A pneumatic gripper has two facing jaws on 7.97 mm pivot pins, 40 mm apart, in a slot 18 mm wide that ends 13 mm behind them. Midway between the pivots, a blade 5 mm thick and 11.7 mm wide, centred in the slot, carries a 6 mm cross pin, 17.8 mm long with 0.3 mm end chamfers, that drives both jaws. The pin moves in a straight line from 5.9 mm ahead of the pivots to 1.85 mm behind them, pushing one blocked jaw with up to 1,257 N. Each jaw's load should stay centred on the blade, or it bends the rod. The tips must be at least 55 mm apart when open and at most 20 mm when closed. Fingers attach 25 and 50 mm from the pivot, with M5 screws on the inner or outer face or M4 screws on the flanks. The gripper works in oil mist and light dust, and 800 jaws are needed a year.

The cross pin rubs along a line under load, so the jaw is 42CrMo4, milled from flat bar, hardened at pivot and forks, then ground. Zinc plating protects the rest.

It is an L-shaped lever. The pin goes straight while the arm swings, so the arm ends in an open slot, 6.05 mm wide. A 3.6 mm fork lies close to the blade on one side, and a 2.45 mm fork further out on the other. The pin's end chamfer leaves 2.1 mm of the thinner fork bearing. The thicker fork's shorter distance balances that, which centres the load within 0.1 mm. The same piece turned over makes the second jaw, and their forks interleave with 0.2 mm of play.

The finger reaches 58 mm, which gives about 61 mm between open tips and 17.5 mm closed. At 17.9 mm thick, the jaw is guided by the slot's walls. A 5.5 mm radius fills the corner between finger and arm.

The model, in FreeCAD:

```python
"""Jaw."""

import math

import FreeCAD as App
import Part
from FreeCAD import Vector

M4_D, M4_MOUTH = 4, 4.6
M5_D, M5_MOUTH = 5, 5.8
EDGE = 0.3
LEAD_IN = 0.5
SLOT_W = 18
PIVOT_D = 8
JAW_T = SLOT_W - 0.1
JAW_REACH, JAW_INNER, JAW_OUTER = 58, 6, 8
JAW_TIP_R = 0.5
FINGER_HOLES = (25, 50)
ARM_L, ARM_END_R, THROAT_R = 24, 3, 5.5
FORK_FROM, FORK_ROOT_R = 11, 0.5
FORK_W, FORK_CENTRE, FORK_MOUTH_R = 6.05, 19, 1
BLADE_T, INNER_FORK_T, FORK_PLAY = 5, 3.6, 0.2
INNER_FORK_FROM = BLADE_T / 2 + FORK_PLAY
INNER_FORK_TO = INNER_FORK_FROM + INNER_FORK_T
OUTER_FORK_FROM = INNER_FORK_TO + FORK_PLAY


def upright_edges(shape, *corners):
    """Edges along z whose middles are at the given x, y."""
    return [e for e in shape.Edges
            if any((e.CenterOfMass - Vector(x, y, 0)).Length < 1e-3 for x, y in corners)]


# L-shaped lever with its heel round the pivot
z = -JAW_T / 2
outline = Part.makePolygon([Vector(x, y, z) for x, y in (
    (0, -JAW_OUTER), (ARM_L, -JAW_OUTER), (ARM_L, JAW_OUTER), (JAW_INNER, JAW_OUTER),
    (JAW_INNER, JAW_REACH), (-JAW_OUTER, JAW_REACH), (-JAW_OUTER, 0))])
d = JAW_OUTER * math.sqrt(0.5)
heel = Part.Arc(Vector(-JAW_OUTER, 0, z), Vector(-d, -d, z), Vector(0, -JAW_OUTER, z)).toShape()
jaw = Part.Face(Part.Wire(outline.Edges + [heel])).extrude(Vector(0, 0, JAW_T))
jaw = jaw.makeFillet(ARM_END_R, upright_edges(jaw, (ARM_L, -JAW_OUTER), (ARM_L, JAW_OUTER)))
jaw = jaw.makeFillet(THROAT_R, upright_edges(jaw, (JAW_INNER, JAW_OUTER)))
jaw = jaw.makeFillet(JAW_TIP_R, upright_edges(jaw, (JAW_INNER, JAW_REACH), (-JAW_OUTER, JAW_REACH)))
jaw = jaw.makeChamfer(EDGE, [e for e in jaw.Edges if abs(abs(e.CenterOfMass.z) - JAW_T / 2) < 1e-3])

# Open slot for the drive pin, with a rounded mouth
w = FORK_W / 2
r = FORK_MOUTH_R
k = r * (1 - math.sqrt(0.5))
slot = Part.Wire([
    Part.LineSegment(Vector(FORK_CENTRE, -w, z), Vector(ARM_L - r, -w, z)).toShape(),
    Part.Arc(Vector(ARM_L - r, -w, z), Vector(ARM_L - k, -w - k, z), Vector(ARM_L, -w - r, z)).toShape(),
    Part.LineSegment(Vector(ARM_L, -w - r, z), Vector(ARM_L, w + r, z)).toShape(),
    Part.Arc(Vector(ARM_L, w + r, z), Vector(ARM_L - k, w + k, z), Vector(ARM_L - r, w, z)).toShape(),
    Part.LineSegment(Vector(ARM_L - r, w, z), Vector(FORK_CENTRE, w, z)).toShape(),
    Part.Arc(Vector(FORK_CENTRE, w, z), Vector(FORK_CENTRE - w, 0, z), Vector(FORK_CENTRE, -w, z)).toShape(),
])
jaw = jaw.cut(Part.Face(slot).extrude(Vector(0, 0, JAW_T)))

# A gap and a rebate leave two forks, which interleave with those of the other jaw turned over
half = JAW_OUTER + THROAT_R
for bottom in (-OUTER_FORK_FROM, INNER_FORK_TO):
    gap = Part.makeBox(ARM_L, 2 * half, OUTER_FORK_FROM + INNER_FORK_FROM, Vector(FORK_FROM, -half, bottom))
    roots = [e for e in gap.Edges
             if abs(e.CenterOfMass.x - FORK_FROM) < 1e-3 and abs(e.CenterOfMass.y) < 1e-3]
    jaw = jaw.cut(gap.makeFillet(FORK_ROOT_R, roots))
bevel = Part.makePolygon([
    Vector(FORK_FROM - EDGE, -half, JAW_T / 2),
    Vector(FORK_FROM, -half, JAW_T / 2 - EDGE),
    Vector(FORK_FROM, -half, JAW_T / 2),
    Vector(FORK_FROM - EDGE, -half, JAW_T / 2),
])
jaw = jaw.cut(Part.Face(bevel).extrude(Vector(0, 2 * half, 0)))

# Pivot bore, and the threads that take a finger on either broad face
holes = [(0, PIVOT_D / 2, PIVOT_D / 2 + LEAD_IN)] + [(y, M4_D / 2, M4_MOUTH / 2) for y in FINGER_HOLES]
for side in (1, -1):
    for y, radius, mouth in holes:
        start, inward = Vector(0, y, side * JAW_T / 2), Vector(0, 0, -side)
        jaw = jaw.cut(Part.makeCylinder(radius, JAW_T / 2, start, inward))
        jaw = jaw.cut(Part.makeCone(mouth, 0, mouth, start, inward))

# Threads that take a finger on the gripping face or the back
for y in FINGER_HOLES:
    jaw = jaw.cut(Part.makeCylinder(M5_D / 2, JAW_INNER + JAW_OUTER, Vector(-JAW_OUTER, y, 0), Vector(1, 0, 0)))
    for side, depth in ((1, JAW_INNER), (-1, JAW_OUTER)):
        jaw = jaw.cut(Part.makeCone(M5_MOUTH / 2, 0, M5_MOUTH / 2, Vector(side * depth, y, 0), Vector(-side, 0, 0)))

result = jaw
Part.show(result)
```
